- The grip by which a network plug is released and drawn out of a crowded switch, by hand, with up to 30 N.
- Datum: x from the plug's nose toward the cable, y from its centre, z from its underside (mm).
- It pulls a steel bridge 0.4 thick, top face z 11.2, x 66–69.4, flat to y ±7.1, then bending down to y ±9.125. A tail runs on to x 72, 12 wide, with two 1.5 holes at x 69, y ±2.25.
- The plug's body lies below z 8.5 and ends at x 72.4. Up to there nothing may rise above z 11.9 or pass y ±9.175.
- The cable, 6.8 thick, leaves the plug's end centred on y 0, z 3.25.
- Fingers can't reach anything ahead of x 97; a cabinet door closes at x 142.
- It must be easy to spot, and survive 0 to 70 °C and bending by passing hands.
- Yearly need: 100,000.

A soft, tough grip that flexes when brushed suggests TPU. Moulding it straight round the steel bridge saves any fastener. Orange makes it easy to find.

Over the body it is 3.2 thick, from z 8.7 to 11.9: that clears the plug by 0.2 and uses all the height allowed. A 1.6 bar of TPU ahead of the bridge bears on the steel's front edge when pulled, and plugs through the two holes add hold. The front narrows to 15.6 to clear the bent-down sides.

Behind the steel it becomes an open loop with two rails 2.4 wide. They carry 30 N at about 2 MPa. The finger pad starts at x 104, past the crowded zone, and the tab ends at x 122.5, well short of the door. There it curves up away from the cable, and a lip standing 2.3 below the pad's web stops the finger slipping off. The pad's web is 2.2 thick inside a raised rim.

CAD program (FreeCAD, mm):

```python
"""Pull tab."""

from math import copysign, sin, tan
import FreeCAD as App
import Part
from FreeCAD import Vector

WIDTH, LENGTH = 18.35, 72.4
SIDE = WIDTH / 2
CORNER_R = 1
END_DRAFT = 0.15
STRIP = 0.4
BEND_R = 4 * STRIP
ARM_Y, ARM_Z = SIDE - 0.05, (1.3, 7.2)  # outer face; lower and upper edge
BRIDGE_X = (66, 69.4)
BRIDGE_Z = 11.2
EAR_Z = 8.7
TAIL_END, TAIL_Y = 72, 6  # the bridge's tail
KEY_HOLE_X, KEY_HOLE_D, KEY_HOLE_PITCH = 69, 1.5, 4.5  # holes that key the tail into the tab
TAB_WAVE = [(64.4, 10.3), (74, 10.3), (86, 11.5), (102, 11.3), (122.5, 19.5)]  # middle line: x, z
TAB_THICK, TAB_BEND_R, TAB_EDGE_R, RAIL, LIP = 3.2, 25, 0.6, 2.4, 3
BAR_WIDTH, BAR_END = 15.6, TAIL_END + 1
PAD_X, PAD_THICK, PAD_RIM = 104, 2.2, 1.2

XY = App.Rotation()
XZ = App.Rotation(Vector(1, 0, 0), 90)
YZ = App.Rotation(Vector(1, 1, 1), 120)


def both_sides(corners):
    """An outline that is symmetric about the x axis, from one half."""
    return [(x, -y, r) for x, y, r in corners] + corners[::-1]


def outline(corners, plane, origin):
    """A face within corners (x, y, radius), the first of them sharp."""
    points = [Vector(x, y, 0) for x, y, _ in corners]
    edges = []
    last = points[0]
    for i in range(1, len(corners)):
        p, r = points[i], corners[i][2]
        if r == 0:
            edges.append(Part.makeLine(last, p))
            last = p
            continue
        back = (points[i - 1] - p).normalize()
        ahead = (points[(i + 1) % len(points)] - p).normalize()
        half = back.getAngle(ahead) / 2
        start, end = p + back * (r / tan(half)), p + ahead * (r / tan(half))
        mid = p + (back + ahead).normalize() * (r / sin(half) - r)
        edges += [Part.makeLine(last, start), Part.Arc(start, mid, end).toShape()]
        last = end
    edges.append(Part.makeLine(last, points[0]))
    face = Part.Face(Part.Wire(edges))
    face.Placement = App.Placement(origin, plane)
    return face


def band(line, radius, width):
    """Corners of a band of even width along a line whose bends have the given middle radius."""
    points = [Vector(x, y, 0) for x, y in line]
    normals = [Vector(0, 0, 1).cross((b - a).normalize()) for a, b in zip(points, points[1:])]
    edges = []
    for shift in (width / 2, -width / 2):
        first, last = points[0] + normals[0] * shift, points[-1] + normals[-1] * shift
        edge = [(first.x, first.y, 0)]
        for p, n1, n2 in zip(points[1:-1], normals, normals[1:]):
            corner = p + (n1 + n2) * (shift / (1 + n1.dot(n2)))
            edge.append((corner.x, corner.y, radius - copysign(shift, shift * n1.cross(n2).z)))
        edge.append((last.x, last.y, 0))
        edges.append(edge)
    return edges[0] + edges[1][::-1]


def make_slider_end():
    """The rear of the release slider, which the tab is moulded round."""
    y, radius, bend_z = ARM_Y - STRIP / 2, BEND_R + STRIP / 2, BRIDGE_Z - STRIP - BEND_R
    low, mid = bend_z - STRIP, BRIDGE_Z - STRIP / 2
    bridge = outline(
        band([(-y, low), (-y, mid), (y, mid), (y, low)], radius, STRIP),
        YZ, Vector(BRIDGE_X[0], 0, 0),
    ).extrude(Vector(BRIDGE_X[1] - BRIDGE_X[0], 0, 0))
    tail = outline(
        both_sides([*((x, y - radius, 0) for x in BRIDGE_X),
                    (BRIDGE_X[1], TAIL_Y, CORNER_R), (TAIL_END, TAIL_Y, CORNER_R)]),
        XY, Vector(0, 0, BRIDGE_Z),
    ).extrude(Vector(0, 0, -STRIP))
    ear = [(BRIDGE_X[0], bend_z, 0), (BRIDGE_X[0], ARM_Z[1], 0), (LENGTH, ARM_Z[1], 0),
           (BRIDGE_X[1], EAR_Z, STRIP), (BRIDGE_X[1], bend_z, 0)]
    ears = [
        outline(ear, XZ, Vector(0, face_y, 0)).extrude(Vector(0, -STRIP, 0))
        for face_y in (ARM_Y, STRIP - ARM_Y)
    ]
    slider = bridge.multiFuse([tail, *ears]).removeSplitter()
    for s in (1, -1):
        hole = Part.makeCylinder(
            KEY_HOLE_D / 2, 2 * BRIDGE_Z, Vector(KEY_HOLE_X, s * KEY_HOLE_PITCH / 2, 0)
        )
        slider = slider.cut(hole)
    return slider


def tab_wave():
    """The tab's middle line, run on past its tip."""
    (x1, z1), (x2, z2) = TAB_WAVE[-2:]
    return [*TAB_WAVE[:-1], (2 * x2 - x1, 2 * z2 - z1)]


def make_wave(thickness):
    """The wave at the tab's full width."""
    face = outline(band(tab_wave(), TAB_BEND_R, thickness), XZ, Vector(0, ARM_Y, 0))
    return face.extrude(Vector(0, -2 * ARM_Y, 0))


def make_opening(start, stop, radius):
    """An upright block between the tab's rails, with rounded corners."""
    block = Part.makeBox(stop - start, inside, 2 * end_z, Vector(start, -inside / 2, 0))
    upright = [e for e in block.Edges if abs(e.tangentAt(e.FirstParameter).z) > 0.9]
    return block.makeFillet(radius, upright)


end, end_z = TAB_WAVE[-1]
lip_z, inside = end_z - TAB_THICK / 2 - LIP, 2 * (ARM_Y - RAIL)
pad = (PAD_X + PAD_RIM, end - RAIL - 2 * END_DRAFT)

# both faces of the finger pad
recess = make_opening(pad[0], pad[1], CORNER_R).cut(make_wave(PAD_THICK))

# the wave, ending in a lip for the finger
beyond = Part.makeBox(LENGTH, 2 * WIDTH, 4 * end_z, Vector(end, -WIDTH, -2 * end_z))
lip = outline(
    [(end - RAIL - END_DRAFT, end_z - 1, 0), (end - RAIL, lip_z, CORNER_R),
     (end - END_DRAFT, lip_z, CORNER_R), (end, end_z - 1, 0)],
    XZ, Vector(0, ARM_Y, 0),
).extrude(Vector(0, -2 * ARM_Y, 0))
tab = make_wave(TAB_THICK).fuse(lip).removeSplitter().cut(beyond)
top_edge = max(tab.Edges, key=lambda e: e.CenterOfMass.z)
tab = tab.makeFillet(2 * CORNER_R, [top_edge])
sides = [f for f in tab.Faces if abs(abs(f.CenterOfMass.y) - ARM_Y) < 1e-5]
side_edges = [e for f in sides for e in f.Edges if e.CenterOfMass.x > TAB_WAVE[0][0] + 1e-3]
tab = tab.makeFillet(TAB_EDGE_R, side_edges)

# the loop
loop = make_opening(BAR_END, PAD_X, 2 * CORNER_R)
# clear of the slider's ears
notches = [
    Part.makeBox(SIDE, SIDE, 2 * end_z, Vector(BRIDGE_X[1] - SIDE, y, 0))
    for y in (BAR_WIDTH / 2, -BAR_WIDTH / 2 - SIDE)
]

result = tab.cut(loop).cut(notches).cut(recess).cut(make_slider_end()).removeSplitter()
Part.show(result)
```
